Inner half of a telescopic arm that holds a guide roller on a rail. Distances run along the arm from its pivot.

- Pivot: a 24 mm round boss, 49 mm long, is welded across the arm.
- An outer tube, 36 x 46 mm inside, slides over this piece. Its near end moves between 12 and 188 mm. At the shortest setting, the plate that closes its far end stands at 245 mm.
- The tube's underside is slotted. Through it, a stop hook is welded into this piece at 57 or 131 mm, and a clamp grips a threaded block, 27 mm wide and 50 mm long, at this piece's far end.
- Load: 239 N m at the hook, from a 500 N push at the rail.
- Outdoors, adjusted by crews on site. 240 a year.

Hook and block have to go in from below, so a closed tube is out. I fold a channel, open below, from 4 mm S355 in the grade for cold forming.

Outside it measures 35 x 45 mm, which leaves 1 mm of play in the tube each way. Inside it is 27 mm wide, the block's width. It ends at 243 mm, 2 mm short of the end plate at the shortest setting. At the longest, 55 mm still lie inside the tube, enough for the whole block.

At the pivot each leg ends in a round eye of 22.5 mm radius with a 24.4 mm hole, so the boss is held at two places 31 mm apart. The web starts 21 mm from the pivot. Each leg also has a 106 x 6 mm slot near mid-height.

At the hook the section sees about 70 MPa. The laser cuts the blank; folding, tumbling and welding follow, then powder coat.

The model, in CadQuery:

```python
"""Arm root. A channel, open below, with a round eye on each leg; x runs along the arm from the pivot."""

import math

import cadquery as cq

BOSS_D = 24
ROOT_W, ROOT_H, ROOT_T, ROOT_L, ROOT_WEB_START, ROOT_SLOT = 35, 45, 4, 243, 21, (48, 154, 6)
BOTH = (-1, 1)


t, half = ROOT_T, (ROOT_W - ROOT_T) / 2
radius = ROOT_H / 2

# Channel: every inner bend radius is one thickness
web = cq.Workplane("YZ", origin=(ROOT_WEB_START, 0, 0))
inside = (
    web.center(0, -t / 2)
    .rect(ROOT_W - 2 * t, ROOT_H - t)
    .extrude(ROOT_L - ROOT_WEB_START)
    .edges("|X and >Z")
    .fillet(t)
)
part = (
    web.rect(ROOT_W, ROOT_H)
    .extrude(ROOT_L - ROOT_WEB_START)
    .edges("|X and >Z")
    .fillet(2 * t)
    .cut(inside)
)

# Round eyes, relieved beside the bends of the channel
relief_x, relief_z = ROOT_WEB_START - t, ROOT_H / 2 - 3 * t
for way in BOTH:
    eye = (
        cq.Workplane("XZ", origin=(0, way * half, 0))
        .moveTo(0, -radius)
        .lineTo(ROOT_WEB_START, -radius)
        .lineTo(ROOT_WEB_START, relief_z)
        .lineTo(relief_x, relief_z)
        .lineTo(relief_x, math.sqrt(radius**2 - relief_x**2))
        .threePointArc((-radius, 0), (0, -radius))
        .close()
        .extrude(t / 2, both=True)
    )
    part = part.union(eye)

# Pivot hole and slot through both legs
openings = (
    cq.Workplane("XZ")
    .circle(BOSS_D / 2 + 0.2)
    .moveTo((ROOT_SLOT[0] + ROOT_SLOT[1]) / 2, 0)
    .slot2D(ROOT_SLOT[1] - ROOT_SLOT[0], ROOT_SLOT[2])
    .extrude(ROOT_W, both=True)
)

result = part.cut(openings)
```
